- Lower guide for the sprung plunger in a walking robot's foot.
- Datum: the foot-side face of an 8 mm aluminium web with a 24 mm hole.
- The plunger's stem is 19.8 mm, aluminium, and slides 4 mm at every step. No grease: grit would stick to it.
- A spring of 34 mm outside diameter presses on the foot side with up to 26 N. It sits in a 47 mm bore.
- On the web's other face a 26 mm hub comes to a stop, so nothing may stand proud there.
- Side load: 100 N at the ground, 71 mm below the datum. A second guide holds the stem 56.5 mm above the datum.
- Yearly need: 30.

Taking moments about the upper guide, 100 N at the ground puts about 240 N on this bush. Acetal slides dry on aluminium, and at thirty a year it is quickly turned from rod.

The bore is 20 mm, which leaves 0.1 mm all round the stem before pressing in. The neck is 24.06 mm for a light press in the web and 8 mm long, so it ends flush with the far face. A 38 mm flange, 2 mm thick, stops the bush in the web and gives the 34 mm spring a seat that isn't the soft aluminium. With the flange the stem is guided over 10 mm: 240 / (20 x 10) is 1.2 MPa, which is low for acetal.

CAD program (build123d, mm):

```python
"""Foot bush. The datum, the web's foot-side face, is at z = 499; z points toward the foot."""

from collections import namedtuple
from build123d import *

GUIDE_TOP = 491
GUIDE_END = 499
GUIDE_D = 24
STEM_D = 20
SPRING_D = 34
EDGE = 0.4
Turning = namedtuple("Turning", "start outside inside")  # steps (diameter, up to z) from z = start; a bore of 0 is solid


def stepped(start, steps, way):
    """(radius, z) along stepped diameters, each sharp corner broken; way is 1 outside and -1 in a bore."""
    points, z0 = [], start
    for k, (d, z1) in enumerate(steps):
        rises = [way * (d - steps[j][0]) / 2 if 0 <= j < len(steps) else 9 for j in (k - 1, k + 1)]
        c0, c1 = (EDGE if d and rise > 2 * EDGE else 0 for rise in rises)
        points += [(d / 2 - way * c0, z0)] * bool(c0) + [(d / 2, z0 + c0), (d / 2, z1 - c1)] + [(d / 2 - way * c1, z1)] * bool(c1)
        z0 = z1
    return points


def spin(points, mode=Mode.ADD):
    with BuildSketch(Plane.XZ) as half:
        Polygon(*points, align=None)
    revolve(half.sketch, Axis.Z, mode=mode)


def turn(piece):
    spin(stepped(piece.start, piece.inside, -1)[::-1] + stepped(piece.start, piece.outside, 1))


BUSH_TURNING = Turning(GUIDE_TOP, [(GUIDE_D + 0.06, GUIDE_END), (SPRING_D + 4, GUIDE_END + 2)], [(STEM_D, GUIDE_END + 2)])

with BuildPart() as bush:
    turn(BUSH_TURNING)

result = bush.part
```
